This is the sliding inner member of a telescoping wrench handle. Measure everything back from the mouth of the yoke, the fitting that carries the head.

The yoke has an 11.00 mm socket, 14.4 mm deep, with a 3 mm cross-hole from below, 7.5 mm inside the mouth. The handle tube has an 11 mm honed bore. Drawn out, the bore runs from 54.5 to 119.5 mm, and the tube, opened to 11.3 mm, ends at 189.5.

Two 3 mm balls sit in the tube: a lock ball on top at 64 mm and a guide ball underneath at 66.8 mm. Both centres are 5.55 mm from the axis when seated; only the lock ball can rise, by 1.4 mm. The handle must shorten by 54 mm, with one lock midway.

The hand pulls 300 N sideways, or 200 N up or down, at 158.5 mm, and twists with 5 N m. Damp, gritty use; 50,000 a year.

Bending sets the diameter. At the yoke's mouth 300 × 158.5 = 47.6 N m, which on 10.9 mm gives 374 MPa. Hardened 42CrMo4 bar carries that easily, and 0.1 mm of play in the bore leaves room for plating.

The front end is ground to 11.02 mm for a press fit in the socket, with no neck where the moment peaks. A blind 3 mm hole from below takes a pin.

Three 90 degree dimples on top, at 10, 37 and 64 mm, seat the lock ball. A shallow track joins the front two. Underneath, a closed groove 1.4 mm deep runs 54 mm between ball centres: it stops twisting, and its ends limit the stroke. All these cuts lie near the neutral axis for the 300 N pull. For the 200 N load they do weaken the section, to roughly 300 MPa nominal.

The shaft ends at 134.5 mm, 1 mm short of the tube's rear end when pushed in.

CAD program (OpenSCAD, mm):

```openscad
// Shaft, along x with z up. The yoke's mouth is at x = 206.5, and the shaft runs back from there to x = 72.

$fn = 96;

HINGE_X = 235.5;
YOKE_REAR = -29;
SOCKET_D = 11;  // takes the shaft at its full size
SOCKET_L = 14.4;
PIN_X = -21.5;
PIN_D = 3;
PIN_L = 8;
PIN_Z = -7.1;
SHAFT_REAR = 72;
SHAFT_D = 10.9;
SHAFT_SHOULDER = HINGE_X + YOKE_REAR;
SHAFT_END = SHAFT_SHOULDER + SOCKET_L;
LOCK_X = 142.5;  // the rearmost dimple, under the lock ball when drawn out
STOP_PITCH = 27;
STOPS = 3;
STROKE = STOP_PITCH * (STOPS - 1);
TRACK_R = 2;
TRACK_DEPTH = 0.6;
BALL_D = 3;
BALL_DEPTH = 1.4;
GUIDE_BALL_X = 139.7;
BALL_Z = SHAFT_D / 2 - BALL_DEPTH + BALL_D / 2;
DIMPLE_Z = BALL_Z - BALL_D / sqrt(2);  // the point of a 90 degree cone that seats the ball

SPIGOT_D = SOCKET_D + 0.02;  // ground, pressed to the floor of the yoke's ground socket, and pinned
SHAFT_PROFILE = [
    [SHAFT_REAR, 0],
    [SHAFT_REAR, SHAFT_D / 2 - 0.6],
    [SHAFT_REAR + 1, SHAFT_D / 2],
    [SHAFT_SHOULDER - 0.7, SHAFT_D / 2],
    [SHAFT_SHOULDER, SPIGOT_D / 2],
    [SHAFT_END - 0.8, SPIGOT_D / 2],
    [SHAFT_END, SPIGOT_D / 2 - 0.4],
    [SHAFT_END, 0]
];
PIN_FLOOR = PIN_Z + PIN_L + 0.5;
DIMPLES = [for (k = [0 : STOPS - 1]) LOCK_X + k * STOP_PITCH];

// The room that a ball of radius r sweeps along the shaft.
module groove(start, end, z, r) {
    hull()
        for (x = [start, end])
            translate([x, 0, z])
                sphere(r);
}

module shaft() {
    difference() {
        rotate([0, 90, 0])
            rotate_extrude()
                polygon([for (p = SHAFT_PROFILE) [p[1], p[0]]]);

        groove(DIMPLES[1], DIMPLES[2], SHAFT_D / 2 - TRACK_DEPTH + TRACK_R, TRACK_R);

        for (x = DIMPLES)
            translate([x, 0, DIMPLE_Z])
                cylinder(h = BALL_D, r1 = 0, r2 = BALL_D);

        // Pin hole
        translate([HINGE_X + PIN_X, 0, PIN_FLOOR - PIN_L])
            cylinder(h = PIN_L, d = PIN_D);

        // Closed guide groove underneath, against twisting and pulling out
        groove(GUIDE_BALL_X, GUIDE_BALL_X + STROKE, -BALL_Z, BALL_D / 2);
    }
}

shaft();
```
